- 6,000 a year, two to each pump.
- Each presses two neighbouring tubes of an oil cooler into a steel saddle.
- Datum: the saddle's outer face, midway between the two tubes.
- Tubes: steel, Ø12, 30 apart along the saddle, leaning 8.25° from square. Their axes lie 0.6 above the face. They are nearly straight here, bending at radius 104.6. Only 44 of their length is free of fins.
- Saddle: one M6 thread at the middle; its screw is tightened to 8 kN.
- The next clamp's middle is 60 away along the saddle.
- A tank wall stands 24 above the face, and the screw's head must fit under it.
- The clamp must press on the tubes and never bottom on the saddle.
- Warm, dry surroundings; vibration at 24 and 72 Hz.

A single screw between two tubes makes the clamp a short beam: 4 kN on each tube, 15 from the middle, or 60,000 N mm. The weakest section is at the screw hole. With 20 × 12 bar and a Ø6.6 hole it is 13.4 × 12² / 6 = 322 mm³, so the stress is 186 MPa. S355 carries that with a factor of 1.9.

Flat bar in that size needs only sawing to 50, two milled grooves and a hole, all in one holding.

The grooves have the tubes' diameter and lean, and are 5.6 deep. That leaves a gap of 1 over the saddle, so the screw's force goes into the tubes. They are straight: over a width of 20 the tube bends away by only 0.5.

The width stays clear of the fins. A length of 50 leaves 10 to the next clamp, and the top at 13 leaves 11 for the screw's head.

CAD program (FreeCAD, mm):

```python
"""Cooler clamp. The origin is the middle of its underside, 1 above the saddle's outer face; z points away from the saddle."""

import math

import FreeCAD as App
import Part
from FreeCAD import Vector

CLEAR = {4: 4.5, 5: 5.5, 6: 6.6, 8: 9}
COIL_R = 103.5
COIL_PITCH = 30
COIL_TUBE = 12
COIL_REAR_R = math.hypot(COIL_R, COIL_PITCH / 2)
CLAMP_L, CLAMP_W, CLAMP_T, CLAMP_GAP = 50, 20, 12, 1
SADDLE_Y = 89
SADDLE_T = 15
CLAMP_Y = SADDLE_Y + SADDLE_T + CLAMP_GAP
CLAMP_SKEW = math.atan2(COIL_PITCH / 2, COIL_R)
SIDES = (1, -1)  # one for each tube


def tube_seats():
    way = Vector(-math.sin(CLAMP_SKEW), math.cos(CLAMP_SKEW), 0)
    seats = []
    for side in SIDES:
        middle = Vector(-side * COIL_PITCH / 2, 0, COIL_REAR_R - CLAMP_Y)
        seats.append(Part.makeCylinder(COIL_TUBE / 2, 2 * CLAMP_W, middle - way * CLAMP_W, way))
    return seats


# Its screw, at 8 kN, bends it with 186 MPa and presses two loops into the saddle
clamp = Part.makeBox(CLAMP_L, CLAMP_W, CLAMP_T, Vector(-CLAMP_L / 2, -CLAMP_W / 2, 0))
for seat in tube_seats():
    clamp = clamp.cut(seat)
clamp = clamp.cut(Part.makeCylinder(CLEAR[6] / 2, CLAMP_T))

result = clamp
Part.show(result)
```
